When our parachute-landed aircraft touches down, a shock absorber pushes straight up with 13.5 kN. Your piece passes that push into two wooden beams above it.

Take the absorber's axis as the datum, x forward. Its flat top is 44 mm across with a 1 mm chamfer, lies at z = 0 and carries a central spigot 10 mm in diameter and 5 mm high. The beams run crosswise with their undersides at z = 6. One covers x = -43 to -25, the other x = 39 to 57. A 6 mm plywood deck lies between z = 0 and 6 and will be cut out to suit. Nut flanges in that deck leave you x = -50 to 66; sideways there is room to 90 mm each way. The beams must sit flat on your piece and on the deck. 200 a year.

This is a short bridge: the beams leave a 64 mm gap, and the load stands 25 mm from one side of it. The deck fixes the thickness at 6 mm, so width and material have to do the work.

I make it 90 mm wide. Taking off the relief from the absorber's broad top, the bending moment is about 145 N m. Across the hole the section modulus is (90 - 10.4) x 6² / 6 = 478 mm³, which gives about 300 MPa averaged over the width. 6061-T6 yields near 276 MPa and would take a set. 7075-T6, at about 500 MPa, holds.

The plate is 100 mm long, exactly to the outer faces of both beams, so each bears over its full 18 mm. The spigot hole is 10.4 mm and sits 7 mm behind the plate's middle. The corners have a 5 mm radius, for the deck's opening to match. It is a flat profile, so it is water-jet cut from plate, as a laser would leave fine cracks in the edges of 7075; anodising gives the glue a key.

The model, in OpenSCAD:

```openscad
// Shock plate. The origin is the middle of its underside, 7 mm ahead of the absorber's axis.

$fn = 96;
eps = 0.01;

PLAY = 0.2;
PLY_THIN = 6;
JOINER_X = 1550;
STRUT_X = 1543;
SHOCK_SPIGOT = [10, 5];
SHOCK_PLATE = [100, 90];
CORNER_R = 5;

module rounded_rectangle(size, r) {
    offset(r = r)
        square([size[0] - 2 * r, size[1] - 2 * r], center = true);
}

difference() {
    linear_extrude(height = PLY_THIN)
        rounded_rectangle(SHOCK_PLATE, CORNER_R);

    translate([STRUT_X - JOINER_X, 0, -eps])
        cylinder(d = SHOCK_SPIGOT[0] + 2 * PLAY, h = PLY_THIN + 2 * eps);
}
```
